- Datum for this alternator shaft: the front mounting face; stations run rearward.
- Front stack, bore 17 mm: pulley from −33.5 mm, fan, spacer, bearing 6203 at 3 to 15 mm, and a ring to 26 mm. An M16 × 1.5 nut clamps it, 11.5 mm deep with its washer. A 4 × 6.5 mm half-moon key at −23.7 mm drives pulley and fan.
- Rotor core: bore 20 mm, 31 to 52 mm, pressed on from the front.
- Rear stack, bore 12 mm: bearing 6201 at 87.5 to 97.5 mm, spacer, and a wheel at 125.5 to 128.5 mm whose bore has a flat. An M10 × 1.25 nut clamps it, 7.2 mm deep with its washer.
- Belt pulls, any directions: 500 N at −27.75 mm, 250 N at 127 mm. Torque 3.8 N m.
- Speed to 6,600 rpm, 7,920 rpm briefly; dusty air.
- 30,000 a year.

Two overhung belts bend this shaft far more than its 3.8 N m twists it. It is turned from C45 bar, and the bearing seats are ground between centres so that both run true.

- **17 mm in front.** The belt gives 500 N × 36.75 mm = 18.4 N m at the bearing, or 38 MPa.
- **12 mm behind.** The weakest section is the 11.6 mm relief beside the rear bearing. With both belts pulling the same way it sees 9.2 N m, about 60 MPa, which C45 carries easily.
- **A 14 mm neck** between rotor and rear bearing saves mass and stays below that stress.
- **Shoulders at 26 and 87.5 mm** take the two nuts' clamping. Reliefs 0.2 mm deep let the rear bearing seat squarely. The front ring needs a chamfer as well: the relief's 0.6 mm radius rises 0.4 mm above the 17 mm seat, and a sharp 17.1 mm bore would catch on it about 0.1 mm short of the shoulder. The ring's designer is therefore asked for a 0.5 mm chamfer at both ends of that bore. It clears the radius by 0.15 mm, whichever way round the ring is fitted.
- **A 20.1 mm knurl** grips the core's 20 mm bore, and a 22 mm collar stops the core at 52 mm.
- **Ahead of the front bearing seat** the shaft is 16.95 mm, so parts slide on.
- **The 12 mm length ends at 128 mm,** 0.5 mm inside the wheel, so the nut clamps the wheel and not the step.

The part in CadQuery (millimetres):

```python
"""Shaft."""

import math
import cadquery as cq

CORE_FRONT = 31
CORE_LENGTH = 21
CORE_REAR = CORE_FRONT + CORE_LENGTH
PRESS = 0.1
FRONT_BEARING = (17, 40, 12)
FRONT_BEARING_AT = 3
REAR_BEARING = (12, 32, 10)
REAR_BEARING_AT = 87.5
REAR_SPACER_AT = REAR_BEARING_AT + REAR_BEARING[2]
SHAFT_FRONT = -48
NOSE_THREAD = 16
SEAT_FRONT, SHOULDER_AT, ROTOR_SEAT_D, COLLAR_D, NECK_D = -32.5, 26, 20, 22, 14
SLIP, RELIEF_WIDTH, RELIEF_DEPTH, RELIEF_ROUND = 0.05, 2, 0.2, 0.6  # reliefs DIN 509 E at the ground shoulders; the front ring's bore needs 0.5 mm chamfers to clear the radius
REAR_SEAT_D = REAR_BEARING[0] + 0.01  # m5; the front bearing slides on and is clamped
SHAFT_REAR = 137.5
TAIL_THREAD = 10
TAIL_FLAT = 5.1
KEY_WIDTH = 4
KEY_D = 16
KEY_SEAT = 5
KEY_AT = -23.7
KEY_CENTRE_R = FRONT_BEARING[0] / 2 - KEY_SEAT + KEY_D / 2
KEY_SEAT_WIDTH = KEY_WIDTH - 0.02  # P9: the key is tapped into the shaft
CENTRE_D, CENTRE_MOUTH, CENTRE_DEPTH = 2, 4.25, 4.6  # DIN 332 A
REAR_SPACER_D = 18
WHEEL_AT = 127
WHEEL_T = 1.5
FLAT_AT, TAIL_AT = WHEEL_AT - WHEEL_T - 1, WHEEL_AT + WHEEL_T - 0.5


def tan(degrees):
    return math.tan(math.radians(degrees))


def shaft_profile():
    """Radius and station of each corner: from the nose to the collar, and from there to the tail. Beyond each bearing's seat the shaft is a slip fit."""
    nose, front, seat, collar, rear, tail = (d / 2 for d in (NOSE_THREAD, FRONT_BEARING[0], ROTOR_SEAT_D, COLLAR_D, REAR_SEAT_D, TAIL_THREAD))
    knurl, neck, pulley, wheel = seat + PRESS / 2, NECK_D / 2, front - SLIP / 2, rear - SLIP / 2
    floor = RELIEF_WIDTH - RELIEF_DEPTH / tan(15)
    return ([(nose - 1.2, SHAFT_FRONT), (nose, SHAFT_FRONT + 1.2), (nose, SEAT_FRONT), (pulley, SEAT_FRONT + 0.8), (pulley, FRONT_BEARING_AT - 2), (front, FRONT_BEARING_AT - 1),
             (front, SHOULDER_AT - RELIEF_WIDTH), (front - RELIEF_DEPTH, SHOULDER_AT - floor), (front - RELIEF_DEPTH, SHOULDER_AT),
             (seat - 0.1, SHOULDER_AT), (seat - 0.1, CORE_FRONT - 1), (knurl, CORE_FRONT), (knurl, CORE_REAR), (collar, CORE_REAR)],
            [(collar, CORE_REAR + 1), (neck, CORE_REAR + 6), (neck, REAR_BEARING_AT - 6), (REAR_SPACER_D / 2, REAR_BEARING_AT - 2), (REAR_SPACER_D / 2, REAR_BEARING_AT),
             (rear - RELIEF_DEPTH, REAR_BEARING_AT), (rear - RELIEF_DEPTH, REAR_BEARING_AT + floor), (rear, REAR_BEARING_AT + RELIEF_WIDTH),
             (rear, REAR_SPACER_AT + 1), (wheel, REAR_SPACER_AT + 2), (wheel, TAIL_AT - 0.3), (wheel - 0.3, TAIL_AT),
             (tail, TAIL_AT), (tail, SHAFT_REAR - 1), (tail - 1, SHAFT_REAR)])


def in_relief(edge):
    """Whether the edge is the inner corner of a relief."""
    corners = ((FRONT_BEARING[0] / 2 - RELIEF_DEPTH, SHOULDER_AT), (REAR_SEAT_D / 2 - RELIEF_DEPTH, REAR_BEARING_AT))
    return edge.geomType() == "CIRCLE" and any(
        abs(edge.radius() - r) < 1e-3 and abs(edge.Center().z - z) < 1e-3 for r, z in corners)


nose, tail = shaft_profile()
pilot, mouth = CENTRE_D / 2, CENTRE_MOUTH / 2
centre = [(mouth, 0), (pilot, (mouth - pilot) / tan(30)), (pilot, CENTRE_DEPTH - 0.6), (0, CENTRE_DEPTH)]
profile = [(r, SHAFT_FRONT + depth) for r, depth in centre[::-1]] + nose + tail + [(r, SHAFT_REAR - depth) for r, depth in centre]
shaft = (
    cq.Workplane(cq.Plane(origin=(0, 0, 0), xDir=(-1, 0, 0), normal=(0, 1, 0)))
    .polyline(profile)
    .close()
    .revolve(360, (0, 0, 0), (0, 1, 0))
    .edges()
    .filter(in_relief)
    .fillet(RELIEF_ROUND)
)

# Seat of the half-moon key, and the flat that drives the rear wheel
key_seat = (
    cq.Workplane("XZ", origin=(KEY_CENTRE_R, 0, KEY_AT))
    .circle(KEY_D / 2)
    .extrude(KEY_SEAT_WIDTH / 2, both=True)
)
flat = cq.Workplane("XY", origin=(TAIL_FLAT, 0, FLAT_AT)).box(3, 12, 5, centered=(False, True, False))

result = shaft.cut(key_seat).cut(flat)
```
